- Number needed: 1,500 a year.
- Closes the rear of a robot's base and carries its sockets. Datum: panel centre, u across, v up.
- Base: flat pad 306 x 168 mm, with M6 threads at (±140, ±72) and (0, ±72). The opening behind spans 240 x 116, and 144 high at the two sockets.
- Power socket, 400 V, at (−70, 0): body 33 x 106, four M4 screws at ±16, ±65 from its centre.
- Signal socket at (70, 0): body 33 x 80, four M4 screws at ±16, ±51.5.
- Air union at (0, −20) and grease union at (0, 25), both M20 with a locknut behind.
- Sockets must come out from the outside, with no loose nuts behind.
- Plugs are pulled by hand; dust and splashed water, IP54, with a rubber gasket under the panel.

Everything here lies in one plane, so the panel is a flat laser-cut blank of DC01 steel, 300 x 164 mm. There is nothing to bend, and the cut needs no tool.

The thickness is 4 mm because the sockets' M4 screws thread straight into the sheet. That gives 4 / 0.7 = 5.7 turns, enough for light screws, and a socket can be changed from the front without a nut behind. A 2 mm sheet would leave under three turns.

The windows are 35 x 108 and 35 x 82, which leaves the socket bodies 1 mm of play all round. The unions get Ø20.5 holes. Six Ø6.6 holes take the M6 screws; the two in the middle of the long edges halve the span over which the gasket must be pressed. The corners are cut off by 3 mm. Tumbling takes off the burrs, and powder coating keeps out rust. The eight M4 threads are plugged for the coating, which would jam their screws. A ring of Ø14 round one M6 hole is masked too, on the outside, and that screw gets a toothed washer: paint and rubber would otherwise part the panel from the earthed base, and it carries a 400 V socket.

The part in CadQuery (millimetres):

```python
"""Connector panel."""

import cadquery as cq

CLEARANCE = {4: 4.5, 5: 5.5, 6: 6.6, 8: 9, 10: 11, 12: 13.5, 16: 17.5, 20: 22}  # ISO 273

# window, bolt spacing
BASE_SOCKET = ((35, 108), (32, 130))  # size 24 B, for motors and brakes
SIGNAL_SOCKET = ((35, 82), (32, 103))  # size 16 B, for encoders and tool
SOCKET_TAP = 4
BULKHEAD = 20
REAR_PANEL = (300, 164)
CORNER = 3
PANEL_THICK = 4
REAR_SOCKETS, AIR_INLET, GREASE_INLET = [(BASE_SOCKET, (-70, 0)), (SIGNAL_SOCKET, (70, 0))], (0, -20), (0, 25)

panel = (
    cq.Workplane("XY")
    .box(*REAR_PANEL, PANEL_THICK, centered=(True, True, False))
    .edges("|Z")
    .chamfer(CORNER)
    .faces(">Z")
    .workplane(origin=(0, 0, PANEL_THICK))
    .rarray(280, 144, 2, 2)
    .hole(CLEARANCE[6])
    .pushPoints([(0, 72), (0, -72)])
    .hole(CLEARANCE[6])
    .pushPoints([AIR_INLET, GREASE_INLET])
    .hole(BULKHEAD + 0.5)
)

for (window, bolts), at in REAR_SOCKETS:
    openings = (
        cq.Workplane("XY", origin=(*at, 0))
        .rect(*window)
        .rarray(*bolts, 2, 2)
        .circle(SOCKET_TAP / 2)
        .extrude(PANEL_THICK)
    )
    panel = panel.cut(openings)

result = panel
```
